The cleaning hole of a hydraulic oil tank must stay tight when its cover is opened and closed again by a site fitter. The hole is 96 mm across in a flat lid 8 mm thick; the cover is a flat disc, 132 mm across and also 8 mm thick. Six M6 screws on a 114 mm circle hold it, the first at 30 degrees from the machine's lengthwise axis. Their threads are cut right through the lid, and the screws are set in them with sealant. Mineral oil splashes from below at up to 80 degrees C, without pressure, as the tank breathes. The machine shakes. 150 are wanted a year, plus spares.

There is no pressure to hold, only splashing oil and shaking, so a flat sheet gasket is enough and neither face needs a groove. NBR withstands mineral oil at 80 degrees C. It is cut from sheet, which suits a small yearly number and makes spares cheap.

The gasket covers the whole joint, from the 96 mm hole to the cover's 132 mm edge. A narrow ring inside the screws would let the cover bow over it as they tighten. The screws also pass through the gasket and hold it in place while the cover is put on.

Their holes are 6.6 mm, which leaves 5.7 mm of rubber on each side: the inner band keeps oil from creeping along the joint to the screws, the outer one keeps dirt out. The gasket can't keep oil from the threads themselves, which are open to the tank below; there the sealant stops it from climbing to the screw heads, and the fitter must renew it each time the cover is closed. At 1.5 mm thick, squeezed to 1.25 mm, it gives up 17% of its thickness, enough to follow painted and slightly uneven plate.

CAD program (CadQuery, mm):

```python
"""Tank gasket."""

import cadquery as cq

CLEANING_D = 96
TANK_COVER_D = 132
TANK_COVER_SCREW_R = 57
TANK_COVER_SCREWS = 6
TANK_GASKET_T = 1.5
CLEAR = {3: 3.4, 4: 4.5, 6: 6.6, 8: 9, 10: 11, 12: 13.5, 20: 20.5}

result = (
    cq.Workplane("XY")
    .circle(TANK_COVER_D / 2)
    .circle(CLEANING_D / 2)
    .polarArray(TANK_COVER_SCREW_R, 30, 360, TANK_COVER_SCREWS)
    .circle(CLEAR[6] / 2)
    .extrude(TANK_GASKET_T)
)
```
